When the cord of a small clutch is let go, a return spring spins the drum back until a dog beneath it hits a fixed block. This part softens that blow.
- It sits in a round cup of 23.1 mm inside radius, against the side of a block that reaches inward to 18.3 mm radius. The corner between block and cup wall has a 1.6 mm radius.
- The dog sweeps from 18.8 to 22.7 mm radius, and from 3.8 to 6.7 mm above the cup's floor.
- The cup's rim is 6.4 mm above its floor. A coiled spring fills the middle of the cup.
- Block and dog leave 325 degrees of free turn; keep at least 305.
- The drum arrives with up to 0.23 J.
- Light oil and sweat may reach it. 24 a year.

Up to 20 of the 325 degrees may be given away. The buffer takes 13, which is 4.7 mm of rubber at the dog's mean radius and leaves 312 degrees of turn.

It is a short arc-shaped block. Its inner edge is flush with the metal block at 18.3 mm radius, clear of the coiled spring, and its outer edge follows the cup wall. The dog's whole width therefore lands on rubber. One corner is rounded to fit the cup, so the back lies flat against the block and the blow goes into metal, not into the glue.

At 6 mm high it stays 0.4 mm below the rim and meets the dog over 2.2 mm of height. NBR stands oil. The shape is the same all the way up, so it is laser-cut from 6 mm sheet without a mould and glued in place. How well it damps 0.23 J is to be tested.

CAD program (build123d, mm):

```python
"""Drum buffer."""

import math
from build123d import *

TOOTH_PLAY = 0.4  # degrees; it turns block and buffer alike about the cup's axis
DRUM_SPARE = 12
DRUM_TRAVEL = 300
CUP_D = 48
CUP_WALL = 0.9
DOG_ANGLE = 96
DOG_SPAN = 14
BLOCK_R, BUFFER_SPAN, BUFFER_T, CUP_CORNER = 18.3, 13, 6, 1.6
BUFFER_FROM = TOOTH_PLAY + DOG_ANGLE + DOG_SPAN + DRUM_TRAVEL - 360
BLOCK_FROM, BLOCK_TO = BUFFER_FROM + BUFFER_SPAN, TOOTH_PLAY + DOG_ANGLE - DRUM_SPARE


def polar(r, angle):
    return (r * math.cos(math.radians(angle)), r * math.sin(math.radians(angle)))


def sector(radii, start, end, corner=0):
    """A face between two radii and two angles."""
    (inner, outer), middle = radii, (start + end) / 2
    with BuildSketch() as face:
        with BuildLine():
            for r in radii:
                ThreePointArc(polar(r, start), polar(r, middle), polar(r, end))
            for angle in (start, end):
                Line(polar(inner, angle), polar(outer, angle))
        make_face()
        if corner:
            fillet(face.vertices(), corner)
    return face.sketch


def on_circle(sketch, r):
    """The corners of a sketch where a straight edge meets the circle of this radius."""
    lines = sketch.edges().filter_by(GeomType.LINE)
    return [v for v in sketch.vertices() if abs(Vector(v).length - r) < 0.01 and any(line.distance_to(v) < 1e-4 for line in lines)]


def cup_room():
    """The inside of the cup, round the stop block."""
    r = CUP_D / 2 - CUP_WALL
    block = sector((BLOCK_R, CUP_D), BLOCK_FROM, BLOCK_TO)
    with BuildSketch() as room:
        Circle(r)
        add(block, mode=Mode.SUBTRACT)
        fillet(on_circle(room, r), CUP_CORNER)
    return room.sketch


def buffer_outline():
    return cup_room() & sector((BLOCK_R, CUP_D), BUFFER_FROM, BLOCK_FROM + 1)


edge = buffer_outline()
with BuildPart() as buffer:
    extrude(edge, BUFFER_T)

result = buffer.part
```
